When our robotic mower hits a tree, its shell moves back against a foam ring. This part holds that ring and passes the blow to the chassis. Datum: ground under the rear axle, x forward, z up, mm.

The chassis underside is flat at z 118 as far as x 317, and two 8.5 mm bosses ahead of it end at the same level. Holes for 4.2 mm thread-forming screws from below are at (278, ±26) and, in the bosses, at (340, ±20). The ring has a 16 bore, 44 outside and 20 height; it stands upright at (446, 0) from z 69 to 89, and must not drop off. The blow is 300 N rearward at z 79.

Room: a bellows reaches forward to x 260 and a blade guard up to z 83. The casters sweep as close as y ±46. Between x 380 and 412 stay below z 110, because a charging plug is pulled down there.

It works in wet grass. We need 20,000 a year.

The blow acts 39 mm below the screw plane: 300 × 39 = 11.7 N m. Over the 62 mm between the screw pairs this pulls 189 N on the front pair, about 95 N a screw.

A channel, open below and with 3 mm walls, suits that bending and draws from a simple two-plate mould. PP-GF30 gives stiffness and ignores water.

The roof starts at z 118 against the chassis and dips to z 104 ahead of x 376, which leaves the plug its way out. The hem ends at z 89, above the guard, and the plan narrows toward the front between the casters.

The ring stretches over a 16.3 mm peg. A screw hole in the peg's end takes a screw and wide washer, so the ring cannot work its way down. The peg is hollow from above around the screw boss, which avoids a thick lump, and a rib ties its root to the roof.

The model, in build123d:

```python
"""Bump bracket."""

import math
from build123d import *

WALL = 3  # wall thickness
DRAFT = 1
CORNER_R = 1.5
SCREW_HOLE, SCREW_PILOT, SCREW_BOSS = 4.6, 3.3, 8.5  # thread-forming screws 4.2
FLOOR_Z = 118
BUFFER = (16, 44, 20)
PEG_D = 16.6
BUFFER_X = 446
BUFFER_Z = 69
BRACKET_SCREWS, BRACKET_TOP = [(278, 26), (340, 20)], 104


def both(points):
    """Each plan point and its twin on the other side."""
    return [(p[0], side * p[1], *p[2:]) for p in points for side in (1, -1)]


def lean(height, draft=DRAFT):
    return abs(height) * math.tan(math.radians(draft))


def post(d, tip, root, at=(0, 0), draft=0.6):
    """A drafted boss or core pin along z, d across at its tip."""
    place = Plane((at[0], at[1], tip), z_dir=(0, 0, root - tip))
    return Solid.make_cone(d / 2, d / 2 + lean(root - tip, draft), abs(root - tip), place)


def pin(d, mouth, end, at=(0, 0)):
    """A core pin along z, d across at the mouth of its hole."""
    return post(d - 2 * lean(end - mouth, 0.55), end, mouth, at, 0.55)


def rod(d, z0, z1, at=(0, 0)):
    return Solid.make_cylinder(d / 2, abs(z1 - z0), Plane((at[0], at[1], min(z0, z1))))


def section(*points):
    """An upright face through (radius, z) or (x, z) corners, to revolve or extrude."""
    return Face(Wire.make_polygon([(r, 0, z) for r, z in points]))


def rounded(face, r, *corners):
    """An upright face with the corners nearest to these (radius, z) or (x, z) rounded."""
    return face.fillet_2d(r, [face.vertices().sort_by_distance((x, 0, z))[0] for x, z in corners])


def outline(points, r=0, grow=0, z=0):
    """A level outline through corner points (counter-clockwise), moved outward by grow and rounded by r + grow."""
    corners = [Vector(*p[:2], z) for p in points]
    ways = [(b - a).normalized() for a, b in zip(corners, corners[1:] + corners[:1])]
    edges, ends = [], []
    for p, a, b in zip(corners, ways[-1:] + ways[:-1], ways):
        out = Vector(a.Y + b.Y, -a.X - b.X) / (1 + a.dot(b))
        turn = a.cross(b).Z / (1 + a.dot(b))
        back = (r + math.copysign(1, turn) * grow) * abs(turn) if r else 0
        ends.append((p + out * grow - a * back, a, p + out * grow + b * back))
    for (start, way, end), following in zip(ends, ends[1:] + ends[:1]):
        edges += [Edge.make_tangent_arc(start, way, end)] if r else []
        edges.append(Edge.make_line(end, following[0]))
    return Wire(edges)


def block(points, tip, root, r=0, grow=0, draft=DRAFT):
    """A drafted prism along z that has the outline at its tip and widens toward its root."""
    return Solid.make_loft([outline(points, r, grow, tip), outline(points, r, grow + lean(root - tip, draft), root)], ruled=True)


def rib(a, b, tip, root, t=1.6):
    """A drafted rib between two plan points."""
    a, b = Vector(*a[:2]), Vector(*b[:2])
    side = Vector(a.Y - b.Y, b.X - a.X).normalized() * t / 2
    return block([tuple(p) for p in (a - side, b - side, b + side, a + side)], tip, root, draft=0.6)


half, peg, hem = [(BUFFER_X + 11, 11), (BUFFER_X - 21, 14), (346, 30), (268, 37)], (BUFFER_X, 0), BUFFER_Z + BUFFER[2]
plan = half + [(x, -y) for x, y in half[::-1]]

def upright(edge):
    return abs((edge % 0.5).Y) < 0.9 and abs((edge % 0.5).Z) > 0.9

def channel(inset):
    top = [(470, BRACKET_TOP), (376 - inset / 4, BRACKET_TOP), (348 - inset / 4, FLOOR_Z), (260, FLOOR_Z)]  # it dips under the charging plug
    roof = [(x, z - inset) for x, z in top]
    profile = rounded(rounded(section((260, hem - inset), (470, hem - inset), *roof), 10 + inset, roof[1]), 10 - inset, roof[2])
    body = block(plan, FLOOR_Z + 1, hem - 5, 6, -inset).intersect(Solid.extrude(profile.moved(Pos(0, -50, 0)), (0, 100, 0))).solid()
    return body.fillet(CORNER_R + WALL - inset, [e for e in body.edges() if e.bounding_box().min.Z > hem + 1 and not upright(e)])

with BuildPart() as bracket:
    add(channel(0))
    add(channel(WALL), mode=Mode.SUBTRACT)
    add([post(PEG_D - 0.3, BUFFER_Z, hem + 1, peg), post(21, hem + 0.2, BRACKET_TOP - 1, peg)])
    add(rib((BUFFER_X - 60, 0), (BUFFER_X - 7, 0), hem + 1, BRACKET_TOP - 1, 2))
    add([post(PEG_D - 4, BUFFER_Z + WALL, hem + 4, peg) - post(SCREW_BOSS, BUFFER_Z + 12, BUFFER_Z, peg), post(PEG_D, hem + WALL, BRACKET_TOP + 1, peg)], mode=Mode.SUBTRACT)
    add([pin(SCREW_PILOT, BUFFER_Z - 1, BUFFER_Z + 13, peg), *(rod(SCREW_HOLE, FLOOR_Z - WALL, FLOOR_Z, p) for p in both(BRACKET_SCREWS))], mode=Mode.SUBTRACT)

result = bracket.part
```
